One of a relay's two control wires, carrying 15 mA at most, is clamped on this terminal, which leads to the control board; 50,000 are needed a year. With x right, y up and z forward from the base plate's centre and underside, in mm, the wire lies on a face at z 15.5 under an M3.5 screw at (-5.2, 37.8), which pulls 2,300 N on a 6 wide square nut below, and the housing offers a seat at z 14.3 with a 1.6 wide stud at (-7.3, 30). The board fills z 8.2 to 9.2, with a 2.4 wide hole at (-6.3, 18.6) and gel below it up to z 7.3, and the way there passes between a wall at x -4.8 and a barb at x -9.35, near y 32, and beside a screw well 11.5 wide at (0, 23.8).

Clamping sets the sizes here, since 15 mA would pass through far less metal. Brass 1.2 mm thick is strong enough and needs no copper's conductivity. A progressive die pierces, notches and bends it, and tin makes it easy to solder.

The pad is 8.8 x 7.6 mm with a 3.8 mm hole for the screw. Under it the nut presses with 2,300 / (6² - 0.785 x 3.8²) = 93 MPa.

The arm is 3.75 mm wide where it passes between wall and barb. A 1.75 mm hole there drops over the housing's stud and leaves 1.0 mm of brass on each side. Further on, the arm's edge is cut round to clear the screw well.

The tail is bent down to the board and is 1.8 mm wide. Its diagonal, √(1.8² + 1.2²) = 2.16 mm, enters the 2.4 mm hole freely. It ends 0.7 mm below the board, enough for a solder joint, and 0.2 mm above the gel.

The model, in build123d:

```python
"""Terminal A1, drawn half a turn about z from its place in the relay: x and y here are the brief's with their signs changed."""

from build123d import *

WIDTH, MOUNT_PITCH = 22.5, 47.6  # the standard solid state relay's two M4 fixing holes
CLEAR = 0.3
MOUNTS = [(0, -MOUNT_PITCH / 2), (0, MOUNT_PITCH / 2)]
FRONT = 27
WELL_OD = 11.3
POLE_X, POLE_Y = 5.2, 37.8
POLES = [(x, y) for y in (-POLE_Y, POLE_Y) for x in (-POLE_X, POLE_X)]  # L1, T1, A1, A2
BARB_X = 9.35
PLATE_T = 2.5
CERAMIC = (16.8, 31, 0.63)
FOIL_T = 0.3
LAND_TOP = PLATE_T + 2 * FOIL_T + CERAMIC[2]
BOARD_Z = 8.2
WELL_CLEAR = WELL_OD + 0.6
INPUT_X = 6.3
INPUT_Y = 18.6
TERMINAL_FACE, PAD_W, PAD_L, TERMINAL_HOLE = 15.5, 8.8, 7.6, 3.8
ARM = (5.4, BARB_X - 0.2)  # between the wire stop's foot and the barb's way in
LOAD_T = 2
RISER_Y = -16.2
TOE_Y = -9.8
JOG_Z = (8.5, 11)
LOAD_PATH = [(-POLE_Y - PAD_L / 2, TERMINAL_FACE - LOAD_T / 2), (RISER_Y, TERMINAL_FACE - LOAD_T / 2),
             (RISER_Y, LAND_TOP + LOAD_T / 2), (TOE_Y, LAND_TOP + LOAD_T / 2)]
CONTROL_T, CONTROL_R, CONTROL_TAIL = 1.2, 1, (INPUT_X - 0.9, INPUT_X + 0.9)
CONTROL_PATH = [(LOAD_PATH[0][0], TERMINAL_FACE - CONTROL_T / 2), (-INPUT_Y, TERMINAL_FACE - CONTROL_T / 2),
                (-INPUT_Y, BOARD_Z - 0.7)]
BATH_L = 57
BLOCK_Y = 33.1
STAKE_Y = 30
STUD_X = sum(ARM) / 2
STUD_HOLE = 1.75


def bent_section(plane, path, thickness, radius):
    """The edge view of a strip that is bent along a centre line."""
    with BuildSketch(plane) as section:
        with BuildLine():
            FilletPolyline(*path, radius=radius + thickness / 2)
        trace(line_width=thickness)
    return section.sketch


def bent_strip(path, width, thickness, radius):
    """A strip along Y, bent up and down."""
    with BuildPart() as strip:
        extrude(bent_section(Plane.YZ, path, thickness, radius), amount=width / 2, both=True)
    return strip.part


def terminal_plan(side, tail, shoulder, end, stud):
    """A terminal from the front: the pad, an arm round the screw well as far as the shoulder, and a tail."""
    inner, outer, start, well = POLE_X - PAD_W / 2, POLE_X + PAD_W / 2, LOAD_PATH[0][0], -MOUNT_PITCH / 2
    with BuildSketch() as plan:
        Polygon((inner, start), (outer, start), (outer, start + PAD_L), (ARM[1], -BLOCK_Y), (ARM[1], -STAKE_Y), (outer, -BATH_L / 2),
                (outer, shoulder - 1.5), (tail[1], shoulder), (tail[1], end), (tail[0], end), (tail[0], well),
                (ARM[0], well - 1), (ARM[0], start + PAD_L), (inner, start + PAD_L), align=None)
        with Locations(MOUNTS[0]):
            Circle(WELL_CLEAR / 2, mode=Mode.SUBTRACT)
        fillet([v for v in plan.vertices() if v.Y < start + PAD_L + CLEAR], 0.8)
        with Locations(POLES[1]):
            Circle(TERMINAL_HOLE / 2, mode=Mode.SUBTRACT)
        if stud:
            with Locations((STUD_X, -STAKE_Y)):
                Circle(STUD_HOLE / 2, mode=Mode.SUBTRACT)
    return plan.sketch if side > 0 else plan.sketch.mirror(Plane.YZ)


def terminal(side, path, thickness, radius, tail, toe=None):
    plan = terminal_plan(side, tail, path[1][0] - radius - thickness / 2, 0, stud=not toe)
    with BuildPart() as part:
        extrude(Pos(Z=JOG_Z[0] if toe else 0) * plan, amount=FRONT, dir=(0, 0, 1))
        if toe:
            with Locations((side * sum(toe) / 2, 0)):
                Box(toe[1] - toe[0], BATH_L, JOG_Z[1], align=(Align.CENTER, Align.CENTER, Align.MIN))
        add(bent_strip(path, WIDTH, thickness, radius), mode=Mode.INTERSECT)
    return part.part


CONTROL = (CONTROL_PATH, CONTROL_T, CONTROL_R, CONTROL_TAIL)

result = terminal(1, *CONTROL)
```
